Rain must stay out of a cabinet whose door, 400 mm wide and 530 high, closes with its folded edge 2 mm short of the body's front rim. Measured from the middle of the front, the rim is flat from 178 to 197 mm at the sides and from 243 to 262 mm at top and bottom, and the door's edge bears on the outer 6 mm of that flat. A meter panel on the same rim reaches 191.5 mm to each side; 80 seals a year.

The seal goes on the rim, not on the door, since the rim is the wider and flatter of the two. I take adhesive foam 3 mm thick, which the closed door presses to 2 mm. A third of squeeze makes up for uneven sheet metal, yet a light foam still lets the door shut by hand.

Its width is settled by what is beside it. The inner edge lies at 192 mm, half a millimetre clear of the meter panel, and the outer edge at 197.5 mm, half a millimetre past where the rim begins to bend away. That leaves a band of 5.5 mm, right under the door's edge.

I cut it as one closed frame, 395 x 525 mm, with rounded corners. Strips would waste less foam but leave four joints, and the corners are where water gets in.

CAD program (build123d, mm):

```python
"""Door gasket. Foam on the flat of the body's rims; the door's returns press a third into it.

z = 0 is the cabinet's lower edge, 265 below the middle of the front; y = 0 is the rim's face, with the door toward -y.
"""

from build123d import *

WIDTH = 400
HEIGHT = 530
GASKET = 3
ADD, CUT = Mode.ADD, Mode.SUBTRACT
AXES = {"x": (1, 0, 0), "y": (0, 1, 0), "z": (0, 0, 1)}
ORIGIN = [(0, 0)]


def prism(sketch, a, b, axis="z", mode=ADD):
    """Extrudes a sketch from a to b along an axis; its two coordinates are the other axes, in the order x, y, z."""
    plane = {"x": Plane.YZ.offset(a), "y": Plane.XZ.offset(-a), "z": Plane.XY.offset(a)}[axis]
    extrude(plane * sketch, amount=b - a, dir=AXES[axis], mode=mode)


def pad(size, a, b, axis="z", at=ORIGIN, r=0, mode=ADD):
    with BuildSketch() as rectangles:
        with Locations(*at):
            RectangleRounded(*size[:2], r) if r else Rectangle(*size[:2])
    prism(rectangles.sketch, a, b, axis, mode)


def pocket(size, a, b, axis="z", at=ORIGIN, r=0):
    pad(size, a, b, axis, at, r, CUT)


with BuildPart() as gasket:
    pad((WIDTH - 5, HEIGHT - 5), -GASKET, 0, "y", [(0, HEIGHT / 2)], r=4)
    pocket((WIDTH - 16, HEIGHT - 16), -GASKET, 0, "y", [(0, HEIGHT / 2)], r=3)

result = gasket.part
```
